- Half of a split peristaltic pump head. Two identical pieces close face to face; the user opens them to change the tube and must see it when closed.
- Datum: shaft axis and joint plane.
- Tube: 8 mm outside, 4.8 bore, centred on the joint. It runs half round the axis at 22 mm radius; both legs leave parallel. Stops on it begin 31 mm from the axis.
- Three rollers sweep a 23.5 mm radius, 7.8 mm each side of the joint. They should close the tube to 0.75 to 0.85 of its two walls.
- Bearing 26 x 8, from 15 to 23 mm off the joint.
- Back face at 26 mm, centred in a 44.5 mm bore.
- M4 studs 34 mm either side of the axis, square to the legs.
- 0.5 N m; a split tube must drain. Some liquids hold ethanol.
- 1,000 a year.

Seeing the tube calls for a clear, tough plastic: polycarbonate. One mould serves both halves because each has a collar at one stud and a matching seat at the other, so two of them locate each other.

The track's radius is 26 mm, 2.5 mm beyond the rollers, which closes the tube to 2.5 / 3.2 = 0.78. Its rim is bevelled 0.8 mm to lead the flattened tube in. Two bevels leave a small V under the tube's middle, so the closure there must be tested.

Where the legs leave, notches of 3.6 mm radius grip the 8 mm tube, and its stops lie just outside them.

The end wall is 3 mm thick and carries the bearing's seat, bored to 26.02 mm after moulding so that the half slides off. A 44.2 mm ring on the back centres the head. Slots at the rim drain a split tube. Alcohol can crack polycarbonate, so leaks must be rinsed off.

CAD program (FreeCAD, mm):

```python
"""Pump half."""

import math
import FreeCAD as App
import Part
from FreeCAD import Vector

M4_CLEAR = 4.5
PUMP_R = 29.5
PUMP_HALF = 26
EAR_R = 34
EAR = 10
TRACK = 26
TUBE = 8
SPOUT = 31
SPOUT_DEEP = 7
PUMP_WALL = 3
LOOP = TRACK - TUBE / 2
TRACK_LEAD = 0.8
DRAIN = (6, 2)
DRAIN_AT = 23
BEARING_OD = 26
BEARING_WIDE = 8
BEARING_AT, PUMP_SEAT = PUMP_HALF - PUMP_WALL - BEARING_WIDE, BEARING_OD + 0.02  # the halves slide off their bearings to change the tube
MOUNT_BORE = 44.5
SEAT_HOLE = 21
Z = Vector(0, 0, 1)


def slope(angle):
    return math.tan(math.radians(angle))


def line(a, b):
    return Part.LineSegment(a, b).toShape()


def arc(a, b, c):
    return Part.Arc(a, b, c).toShape()


def horseshoe_outline(radius, reach, z):
    corner = radius - TRACK + 0.5
    x, y = reach - corner, radius - corner
    mid = corner * math.sqrt(0.5)
    return Part.Wire([
        arc(Vector(0, radius, z), Vector(-radius, 0, z), Vector(0, -radius, z)),
        line(Vector(0, -radius, z), Vector(x, -radius, z)),
        arc(Vector(x, -radius, z), Vector(x + mid, -y - mid, z), Vector(reach, -y, z)),
        line(Vector(reach, -y, z), Vector(reach, y, z)),
        arc(Vector(reach, y, z), Vector(x + mid, y + mid, z), Vector(x, radius, z)),
        line(Vector(x, radius, z), Vector(0, radius, z)),
    ])


def horseshoe(radius, reach, height, taper):
    inset = height * slope(taper)
    return Part.makeLoft([
        horseshoe_outline(radius, reach, 0),
        horseshoe_outline(radius - inset, reach - inset, height),
    ], True, True)


def ear_outline(inset, z):
    """A round ear with a neck towards -y; the inset rounds the corners between them."""
    radius = EAR / 2 - inset
    side = 2 - inset
    low = -EAR / 2 - 2 + inset
    corner_x, corner_y = 2, -math.sqrt((EAR / 2) ** 2 - 2 ** 2)
    middle = (math.atan2(-corner_y, -corner_x) + math.pi) / 2
    mid_x = corner_x + inset * math.cos(middle)
    mid_y = corner_y + inset * math.sin(middle)
    end_x, end_y = corner_x * radius / (EAR / 2), corner_y * radius / (EAR / 2)
    return Part.Wire([
        line(Vector(-side, low, z), Vector(side, low, z)),
        line(Vector(side, low, z), Vector(side, corner_y, z)),
        arc(Vector(side, corner_y, z), Vector(mid_x, mid_y, z), Vector(end_x, end_y, z)),
        arc(Vector(end_x, end_y, z), Vector(0, radius, z), Vector(-end_x, end_y, z)),
        arc(Vector(-end_x, end_y, z), Vector(-mid_x, mid_y, z), Vector(-side, corner_y, z)),
        line(Vector(-side, corner_y, z), Vector(-side, low, z)),
    ])


def pump_skin():
    """The solid that the mould's cavity closes round."""
    spout = horseshoe(PUMP_R + 0.6, SPOUT, SPOUT_DEEP + PUMP_WALL, 3)
    # the seam lies under an ear
    body = Part.makeCone(PUMP_R, PUMP_R - PUMP_HALF * slope(1), PUMP_HALF).rotated(Vector(), Z, 90)
    rim = [e for e in body.Edges if e.CenterOfMass.z > PUMP_HALF - 1]
    body = body.makeFillet(1.5, rim)

    # a micron of inset gives the neck's corners an arc to start from
    ear = Part.makeLoft([
        ear_outline(0.001, 0),
        ear_outline(PUMP_HALF * slope(0.5), PUMP_HALF),
    ], True, True).translated(Vector(0, EAR_R, 0))

    # centres the head on its mount
    ring = Part.makeCylinder(MOUNT_BORE / 2 - 0.15, 1.5, Vector(0, 0, PUMP_HALF))
    ring = ring.cut(Part.makeCylinder(MOUNT_BORE / 2 - 2, 1.5, Vector(0, 0, PUMP_HALF)))

    skin = spout.fuse(body).removeSplitter()
    return skin.multiFuse([ear, ear.rotated(Vector(), Z, 180), ring]).removeSplitter()


half = pump_skin()
half = half.cut(horseshoe(TRACK, SPOUT - PUMP_WALL, SPOUT_DEEP, 1))
half = half.cut(Part.makeCone(TRACK - 0.2, TRACK - 0.6, PUMP_HALF - PUMP_WALL))
half = half.cut(Part.makeCone(TRACK + TRACK_LEAD, TRACK - 0.2, TRACK_LEAD + 0.2))  # leads the flattened tube into the track

# a split tube drains at the lower of these slots
half = half.cut(Part.makeBox(DRAIN[0], 2 * EAR_R, DRAIN[1], Vector(DRAIN_AT - DRAIN[0] / 2, -EAR_R, 0)))

bearing_at = Vector(0, 0, BEARING_AT)
half = half.fuse(Part.makeCone(BEARING_OD / 2 + 2.2, BEARING_OD / 2 + 2.4, BEARING_WIDE, bearing_at))
half = half.cut(Part.makeCylinder(PUMP_SEAT / 2, BEARING_WIDE, bearing_at))
half = half.cut(Part.makeCylinder(SEAT_HOLE / 2, PUMP_HALF + 10, Vector(0, 0, -5)))

for s in (-1, 1):  # these grip the tube
    grip = Part.makeCylinder(TUBE / 2 - 0.4, 2 * PUMP_WALL + 0.2)
    grip.Placement = App.Placement(Vector(SPOUT - PUMP_WALL - 0.1, s * LOOP, 0), App.Rotation(Vector(0, 1, 0), 90))
    half = half.cut(grip)

# a collar and its seat set the halves to each other
half = half.fuse(Part.makeCylinder(3.45, 2, Vector(0, EAR_R, -2)))
half = half.cut(Part.makeCylinder(3.5, 2.3, Vector(0, -EAR_R, 0)))

for s in (-1, 1):
    half = half.cut(Part.makeCone(M4_CLEAR / 2 + 0.15, M4_CLEAR / 2 - 0.1, PUMP_HALF + 2, Vector(0, s * EAR_R, -2)))

result = half.removeSplitter()
Part.show(result)
```
